On its idle side, a robot's wrist turns on a hollow pin, which you are to design. z = 0 is the wrist's side face, z points outward, x toward the tool.

The aluminium wrist has a Ø30 bore and four M3 threads on Ø39, at 45° to x. A ball bearing 50 × 65 × 7 sits in the forearm between z = 5 and 12. Its inner ring must be free to slide 0.5 mm outward but not wander off.

Two motor plugs, together 14 × 10, go down through the middle, with two cables of 4 and 3.5 mm. A cable clamp sits on the outer end, held by two M3 screws at x = −15.5, 7.5 to either side. Cables sweep across that end as the wrist swings ±120°, so nothing may stick up there except the clamp.

Radial load: 700 N at peak. Quantity: 1,500 a year.

The bearing seat and the pilot must run true to each other, so both are turned in one chucking, with the face between them. C45 steel gives a hard-wearing seat for a ring that slides; it is blackened against rust.

A pilot 3 long enters the Ø30 bore. The seat is Ø49.97, so the ring slides. At z = 12.5 a Ø54 head, 1.5 thick, begins and stops the ring after 0.5 mm.

The plugs' diagonal is √(14² + 10²) = 17 mm, so a Ø22 bore passes them. Its outer edge has a 2 mm chamfer for the cables. The head's Ø54 rim, which the cables also cross, would chafe them if it were sharp: it is rounded to 0.5 mm, and the counterbores' mouths are broken by 0.3 mm.

Four M3 screws grip 10 mm. Their heads sit in Ø6 counterbores 4 deep, 1 mm below the end face, where the cables pass. The clamp's two threads are 6 deep and lie between counterbores, with 2 mm of steel left to the nearest, 1.7 mm at its broken mouth.

The model, in build123d:

```python
"""Trunnion of the wrist's joint, J5. It is drawn with its four screws on x and y: the brief's x, toward the tool, lies at -45° here."""

import math
from typing import NamedTuple
from build123d import *

X, Y, Z = Vector(1, 0, 0), Vector(0, 1, 0), Vector(0, 0, 1)


def at(x, y, z, way=Z):
    """A place whose own z points the given way."""
    return Location(Plane((x, y, z), x_dir=Y if abs(way.X) > 0.5 else X, z_dir=way))


def polar(radius, degrees):
    return radius * math.cos(math.radians(degrees)), radius * math.sin(math.radians(degrees))


def circle(place, pcd, count, start=0):
    return [place * Pos(*polar(pcd / 2, start + 360 * k / count)) for k in range(count)]


class Spot(NamedTuple):
    """Round flats: all is cleared from each place up to height."""
    places: list
    d: float
    height: float


class Pocket(NamedTuple):
    """A flat with round corners, cleared from its place up to height."""
    place: Location
    length: float
    width: float
    radius: float
    height: float


class Bore(NamedTuple):
    """A seat, from its mouth down, with a lead-in chamfer."""
    place: Location
    d: float
    depth: float
    lead: float = 0.5


class Holes(NamedTuple):
    places: list
    d: float
    depth: float


class Threads(NamedTuple):
    """Tapped holes; blind ones are drilled three pitches deeper."""
    places: list
    m: float
    depth: float
    through: bool = False


PITCH = {2.5: 0.45, 3: 0.5, 4: 0.7, 5: 0.8, 6: 1, 8: 1.25, 10: 1.5, 12: 1, 16: 1.5}  # M12 and M16 are fine threads
CLEAR = {2.5: 3, 3: 3.4, 4: 4.5, 5: 5.5, 6: 6.6, 8: 9}
LEAD = 0.5  # lead-in chamfer
RIM_R, MOUTH_BREAK = 0.5, 0.3  # on the head's rim and the counterbores' mouths, as cables sweep across them
PLAY = 0.03
FLOAT = 0.5  # the bearing's inner ring can slide outward on the trunnion by this much
J5_BEARING = (50, 65, 7)


class Trunnion(NamedTuple):
    """Hollow pin of a joint's idle side. It stands on z = 0; its head keeps the bearing from wandering out."""
    d: float
    length: float
    head_d: float
    head_t: float
    pilot: float
    bore: float
    pcd: float
    screws: int
    m: float
    grip: float


J5_BEARING_Y = -39  # the bearing's outer side, counted from the middle of the wrist's width
WRIST_W = 54
J5_TRUNNION = Trunnion(J5_BEARING[0] - PLAY, FLOAT - J5_BEARING_Y - WRIST_W / 2, 54, 1.5, 30, 22, 39, 4, 3, 10)
J5_TRUNNION_TURN = 45
CABLE_BAR_PITCH = 15
CABLE_BAR_AT = Rot(0, 0, -J5_TRUNNION_TURN) * Pos(-15.5, 0, J5_TRUNNION.length + J5_TRUNNION.head_t)
CABLE_BAR_THREADS = Threads(circle(CABLE_BAR_AT, CABLE_BAR_PITCH, 2, 90), 3, 6)


def outline(corners, plane=Plane.XY):
    """A face from (x, y) or (x, y, corner radius)."""
    with BuildSketch(plane) as sketch:
        Polygon(*[c[:2] for c in corners], align=None)
        for x, y, radius in (c for c in corners if len(c) > 2):
            fillet(sketch.vertices().sort_by_distance((x, y, 0))[0], radius)
    return sketch.sketch


def rod(place, d, low, high):
    """A cylinder along the z of place."""
    return Solid.make_cylinder(d / 2, high - low, Plane(place * Pos(0, 0, low)))


def turned(profile):
    """A solid of revolution about z from (radius, z)."""
    with BuildPart() as body:
        revolve(outline(profile, Plane.XZ), Axis.Z)
    return body.part


def tool_of(feature):
    """The solids that a machined feature takes away."""
    if isinstance(feature, Spot):
        return [rod(p, feature.d, 0, feature.height) for p in feature.places]
    if isinstance(feature, Holes):
        return [rod(p, feature.d, -feature.depth, 0) for p in feature.places]
    if isinstance(feature, Bore):
        r, lead = feature.d / 2, feature.lead
        return [feature.place * turned([(0, 0), *([(r + lead, 0)] if lead else []), (r, -lead), (r, -feature.depth), (0, -feature.depth)])]
    if isinstance(feature, Pocket):
        with BuildPart() as room:
            with BuildSketch(Plane(feature.place)):
                if 2 * feature.radius < feature.width:
                    RectangleRounded(feature.length, feature.width, feature.radius)
                else:
                    SlotOverall(feature.length, feature.width)
            extrude(amount=feature.height)
        return [room.part]
    r, depth, pitch = feature.m / 2, feature.depth, PITCH[feature.m]
    pilot = [] if feature.through else [(r - pitch / 2, -depth), (r - pitch / 2, -depth - 3 * pitch)]
    hole = turned([(0, 0), (r, 0), (r, -depth), *pilot, (0, -depth - 3 * pitch * bool(pilot))])
    return [p * hole for p in feature.places]


def cut(*features):
    """Takes machined features out of the part that is being built."""
    for feature in features:
        add(tool_of(feature), mode=Mode.SUBTRACT)


def ring(profile):
    """The same as turned, added to the part that is being built."""
    add(turned(profile))


TRUNNION_PILOT_L = 3


def trunnion_outline(pin):
    bore, pilot, r, top = pin.bore / 2, (pin.pilot - PLAY) / 2, pin.d / 2, pin.length + pin.head_t
    return [(bore, LEAD - TRUNNION_PILOT_L), (bore + LEAD, -TRUNNION_PILOT_L), (pilot - LEAD, -TRUNNION_PILOT_L), (pilot, LEAD - TRUNNION_PILOT_L), (pilot, 0),
            (r - LEAD, 0), (r, LEAD), (r, pin.length), (pin.head_d / 2, pin.length), (pin.head_d / 2, top, RIM_R), (bore + 2, top), (bore, top - 2)]


def trunnion_wells(pin):
    """The screws' heads lie below the face that the harness passes."""
    return Spot(circle(at(0, 0, pin.grip), pin.pcd, pin.screws), 2 * pin.m, pin.length + pin.head_t - pin.grip)


def trunnion_holes(pin):
    return Holes(trunnion_wells(pin).places, CLEAR[pin.m], pin.grip)


def trunnion(pin, *threads):
    with BuildPart() as part:
        ring(trunnion_outline(pin))
        cut(trunnion_wells(pin), trunnion_holes(pin), *threads)
        cut(*(Bore(mouth, 2 * pin.m, 1, MOUTH_BREAK) for mouth in circle(at(0, 0, pin.length + pin.head_t), pin.pcd, pin.screws)))  # broken mouths
    return part.part


result = trunnion(J5_TRUNNION, CABLE_BAR_THREADS)
```
